- Closes the rear of a robot's elbow, where cables turn into the forearm behind a 54 mm opening.
- Datum: roll axis as x; the elbow's flat rear face is at x −52 and the cap extends toward −x.
- The elbow's edge there is a superellipse of exponent 2.8, y −43 to 52, z −50 to 50. The cap must continue it without a step.
- Three M3 threads, 9 mm deep, at (y, z) = (39, 0), (−13.5, 30.3) and (−13.5, −30.3). Screws go in from behind.
- No working load, only knocks from hands. It comes off for cable work.
- Visible, and painted with the arm.
- 12 a year.

Twelve domed shells a year can't repay a mould, and the double curvature rules out bent sheet. The cap is printed in tough resin and painted.

It is a shell 2.5 mm thick that starts on the elbow's outline and closes in a dome, which ends in a flat of about 22 × 25 mm, 57 mm further back. The 2.5 mm is measured square to the roll axis: near x −77, where the top (the −y side) slopes by about 40°, the wall is only about 1.8 mm thick, which is enough in a domed shell that only hands knock. The inside is left open for the cables.

The screws run parallel to the axis, so each sits at the bottom of a 7 mm well with 4 mm of resin under its head. An M3 × 10 then has 6 mm of thread in the elbow. Each well has a 2 mm wall, which ties the seat to the shell.

Where a straight well breaks out through a sloping dome, its edge would run out to a feather that chips under paint. Each well is therefore cut open sideways near the nose, so that its wall ends blunt.

The part in build123d (millimetres):

```python
"""Elbow cap."""

import math
from bisect import bisect
from itertools import accumulate
from build123d import *

CLEAR = {3: 3.4, 4: 4.5, 5: 5.5, 6: 6.6, 8: 9, 10: 11}
SINK = {3: 6.5, 4: 8, 5: 9.5, 6: 11, 8: 15}
COVER_WALL = 2.5
ELBOW_REAR = -52
ELBOW_NOSE = -110
ELBOW_CAP_PCD = 70
ELBOW_CAP_ROWS = [(ELBOW_NOSE, -28, 44, -42, 42, 2.8, 0), (ELBOW_REAR - 16, -40, 50, -48, 48, 2.8, 0), (ELBOW_REAR, -43, 52, -50, 50, 2.8, 0)]
ELBOW_CAP_NOTCHES = [(0, -85), (130, -90), (-130, -90)]  # each screw well is open this way and this far, so that its wall ends blunt
CUT = Mode.SUBTRACT
ACROSS = Plane.YZ  # features along x, placed by (y, z)


def circle_of(count, diameter, start=0.0, about=(0, 0)):
    turns = [math.radians(start + 360 * k / count) for k in range(count)]
    return [(about[0] + diameter / 2 * math.cos(t), about[1] + diameter / 2 * math.sin(t)) for t in turns]


def oblong(x0, x1, y0, y1, z=0.0, r=0.0, on=Plane.XY):
    with BuildSketch(on.offset(z)) as shape:
        with Locations(((x0 + x1) / 2, (y0 + y1) / 2)):
            RectangleRounded(x1 - x0, y1 - y0, r) if r else Rectangle(x1 - x0, y1 - y0)
    return shape.sketch


def block(x0, x1, y0, y1, z0, z1, r=0.0, on=Plane.XY, mode=Mode.ADD):
    extrude(oblong(x0, x1, y0, y1, z0, r, on), amount=z1 - z0, dir=on.z_dir, mode=mode)


def boss(d, z0, z1, at=((0, 0),), on=Plane.XY, mode=Mode.ADD):
    with BuildSketch(on.offset(z0)) as shape:
        with Locations(*at):
            Circle(d / 2)
    extrude(shape.sketch, amount=z1 - z0, dir=on.z_dir, mode=mode)


def holes(d, z0, z1, at=((0, 0),), on=Plane.XY):
    boss(d, z0, z1, at, on, CUT)


def section(x, y0, y1, z0, z1, n, mid):
    """The outline across x: y0 to y1 wide at height mid, z0 to z1 high; n is 2 for an ellipse and more for a fuller shape."""
    y, half, edges = (y0 + y1) / 2, (y1 - y0) / 2, []
    for high in (z1 - mid, z0 - mid):
        turns = [k * math.pi / 400 for k in range(401)]
        rise = [abs(math.sin(t)) ** (2 / n) if 0 < k < 400 else 0 for k, t in enumerate(turns)]
        fine = [Vector(x, y + half * math.copysign(abs(math.cos(t)) ** (2 / n), math.cos(t)), mid + high * r) for t, r in zip(turns, rise)]
        run = [0, *accumulate((b - a).length for a, b in zip(fine, fine[1:]))]
        spots = [(bisect(run, s := run[-1] * k / 12) - 1, s) for k in range(1, 12)]
        points = [fine[0], *(fine[i] + (fine[i + 1] - fine[i]) * ((s - run[i]) / (run[i + 1] - run[i])) for i, s in spots), fine[-1]]
        ways = [Vector(0, -0.03 * abs(high), way * high).normalized() * (run[-1] / 12) for way in (1, -1)]  # leans in from the height mid
        edges.append(Edge.make_spline(points, ways, parameters=list(range(13)), scale=False))
    return Wire(edges)


def even(rows, count):
    """Rows at even steps, on curves that pass through the given ones and never overshoot them."""
    steps = [math.hypot(b[0] - a[0], max(abs(v - u) for u, v in zip(a[1:5], b[1:5]))) for a, b in zip(rows, rows[1:])]
    rates = [[(v - u) / h for u, v in zip(a, b)] for a, b, h in zip(rows, rows[1:], steps)]
    slopes = [rates[0], *([2 * p * q / (p + q) if p * q > 0 else 0 for p, q in zip(a, b)] for a, b in zip(rates, rates[1:])), rates[-1]]
    for i in range(count):
        s, k = i * sum(steps) / (count - 1), 0
        while k < len(steps) - 1 and s > steps[k]:
            s, k = s - steps[k], k + 1
        t, h = s / steps[k], steps[k]
        yield [(1 + 2 * t) * (1 - t) ** 2 * a + t * (1 - t) ** 2 * h * p + t * t * (3 - 2 * t) * b + t * t * (t - 1) * h * q
               for a, b, p, q in zip(rows[k], rows[k + 1], slopes[k], slopes[k + 1])]


def body(rows, dome=0.0, count=16):
    """A smooth solid along x through rows; dome rounds off its first end over about that depth, down to a flat 0.3 as wide."""
    if dome:
        x, y0, y1, z0, z1, n, mid = rows[0]
        y, half = (y0 + y1) / 2, (y1 - y0) / 2
        rows = [(x + dome * (1 - math.sqrt(1 - f * f)), y - half * f, y + half * f, z0 * f, z1 * f, n, mid) for f in (0.3, 0.5, 0.7, 0.85, 0.95, 1)] + rows[1:]
    return Solid.make_loft([section(*row) for row in even(rows, count)])


ELBOW_CAP_SCREWS = circle_of(3, ELBOW_CAP_PCD, 0, (4, 0))

rows = [(x + way * COVER_WALL, y0 + COVER_WALL, y1 - COVER_WALL, z0 + COVER_WALL, z1 - COVER_WALL, n, mid)
        for (x, y0, y1, z0, z1, n, mid), way in zip(ELBOW_CAP_ROWS, (1, 0, 1))]
with BuildPart() as room:
    add(body(rows, 24 - COVER_WALL))
    boss(11, ELBOW_NOSE, ELBOW_REAR + 4, ELBOW_CAP_SCREWS, ACROSS, CUT)
with BuildPart() as cap:
    add(body(ELBOW_CAP_ROWS, 24))
    add(room.part, mode=CUT)
    holes(CLEAR[3], ELBOW_NOSE, ELBOW_REAR, ELBOW_CAP_SCREWS, ACROSS)
    well = SINK[3] + 0.5
    holes(well, ELBOW_NOSE, ELBOW_REAR - 4, ELBOW_CAP_SCREWS, ACROSS)
    for at, (turn, end) in zip(ELBOW_CAP_SCREWS, ELBOW_CAP_NOTCHES):
        block(0, well, -well / 2, well / 2, ELBOW_NOSE, end, on=Plane(ACROSS.location * Pos(*at) * Rot(0, 0, turn)), mode=CUT)

result = cap.part
```
